Each shoulder of a load-carrying frame needs a point for a rucksack and for the strap that lifts the wearer's shoulder pad. We build 20 frames a year with two each, so 40.

It lies on the front of a shoulder plate. Datum is the outer of two M6 screw positions; the inner is 45.1 toward the neck. This line slopes 20° down outward. The plate's top edge runs parallel to it, 9 above.

The lifting strap is tied on by a closed loop of tape, 25 wide and 1 thick, and pulls forward, hand-tight. The loop must lie level, held 12 toward the neck and 18 above the line. The rucksack has 25 webbing and puts up to 100 N on each side. A boom crosses above: from 13 toward the neck outward, stay below 36.

Rain and mud.

The loads are small, so a flat plate is enough: 4 mm 7075-T6, cut by laser, with no bends. Turned over, the same plate serves the other shoulder.

Two 6.6 mm holes take the screws, with at least 8.9 mm from their centres to the edges. For the lifting loop I cut two 4 mm slots turned 20° to the hole line, so the 4.5 mm bar between them ends up level and the tape pulls evenly across its width.

The rucksack slot is 32 x 5 mm and lies near the top on the neck side. The strip above it is 4.5 mm high. As a simple beam with 100 N spread along it, and with its edges rounded, it sees about 31 MPa.

The outer 23 mm are stepped down to 32 mm above the hole line, which leaves about 4 mm under the boom.

The laser leaves square edges, and these would chafe through the tape and the rucksack's webbing. So after cutting, both rims of all three slots and of the plate's outline, with the top edge above the rucksack slot, are rounded to 0.5 mm. Then it is anodised, because bare 7075 pits in rain and mud.

The part in build123d (millimetres):

```python
"""Strap bracket, as it lies on the left shoulder.

x runs outward along the hole line, y backward, z up at right angles to the line.
The brief's datum, the outer hole, is at x = 9.1, z = -42; y = 0 is the middle of the plate's thickness.
"""

import math
from build123d import *

CLEAR = {2.5: 2.9, 3: 3.4, 4: 4.5, 5: 5.5, 6: 6.6, 8: 9}
SPINE_Y = 98
BOOM_ROOT, BOOM_ROLL, BOOM_SPLAY = (91, 132, 1655), 20, 15
FOOT_A = (BOOM_ROOT[1] - SPINE_Y) * math.tan(math.radians(BOOM_SPLAY))  # x of the outer screw, which follows from the boom's place
FOOT_SCREW_B = (-42, -66)
BRACKET_A, BRACKET_B, BRACKET_T = (-46, -5, 18), (-52, -10, 1), 4  # x of inner edge, step and outer edge; z of lower edge, step and top; thickness
BRACKET_SLOT, BRACKET_SCREW_A, BRACKET_BAR, BRACKET_BAR_H, LOOP_SLOT = 5, -36, (-3, -24), 4.5, 4  # the lifter's loop goes round a level bar between two slots
TAPE_W = 25
RIM = 0.5  # radius of the edges that tape and webbing run over
Y = Vector(0, 1, 0)
CUT = Mode.SUBTRACT


def front(y):
    """Sketch plane (x, z) that extrudes forward."""
    return Plane.XZ.offset(-y)


def rounded(*corners):
    """A polygon; a third number at a corner is its radius."""
    points = [Vector(c[0], c[1]) for c in corners]
    if sum(a.cross(b).Z for a, b in zip(points, points[1:] + points[:1])) < 0:
        return rounded(*corners[::-1])
    edges, ends = [], []
    for before, at, after, corner in zip(points[-1:] + points, points, points[1:] + points[:1], corners):
        a, b = (before - at).normalized(), (after - at).normalized()
        radius, half = corner[2] if len(corner) > 2 else 0, math.acos(a.dot(b)) / 2
        ends.append((at + a * (radius / math.tan(half)), at + b * (radius / math.tan(half))))
        if radius:
            edges.append(Edge.make_three_point_arc(ends[-1][0], at + (a + b).normalized() * (radius / math.sin(half) - radius), ends[-1][1]))
    lines = [Edge.make_line(p[1], q[0]) for p, q in zip(ends, ends[1:] + ends[:1]) if (p[1] - q[0]).length > 1e-6]
    face = Face(Wire(lines + edges))
    return face if face.normal_at().Z > 0 else -face


def half_section(*points):
    """Half of a turned shape: (radius, z), with an optional corner radius."""
    return Plane.XZ * rounded(*points)


def holes(points, way, section):
    tool = Solid.revolve(half_section(*section), 360, Axis.Z)
    add([Plane(p, z_dir=way) * tool for p in points], mode=CUT)


def drill(points, way, d, depth, point=False):
    holes(points, way, [(0, 0), (d / 2, 0), (d / 2, depth), (0, depth + point * 0.3 * d)])


(inner, middle, outer), (low, step, top) = BRACKET_A, BRACKET_B
with BuildPart() as bracket:
    with BuildSketch(front(BRACKET_T / 2)):
        add(rounded((inner, low, 5), (outer, low, 5), (outer, step, 3), (middle, step, 3), (middle, top, 4), (inner, top, 5)))
        SlotArc(Edge.make_line((inner + 7, top - 7), (middle - 7, top - 7)), BRACKET_SLOT, mode=CUT)  # a rucksack hangs here
        with Locations(Pos(*BRACKET_BAR) * Rot(0, 0, BOOM_ROLL)), GridLocations(0, BRACKET_BAR_H + LOOP_SLOT, 1, 2):
            SlotCenterToCenter(TAPE_W, LOOP_SLOT, mode=CUT)
    extrude(amount=BRACKET_T)
    faces = bracket.faces().sort_by(Axis.Y)
    fillet([*faces[0].edges(), *faces[-1].edges()], RIM)  # slots and outline; the screw holes are drilled later and stay square
    drill([(a, BRACKET_T / 2, FOOT_SCREW_B[0]) for a in (BRACKET_SCREW_A, FOOT_A)], -Y, CLEAR[6], BRACKET_T)

result = bracket.part
```
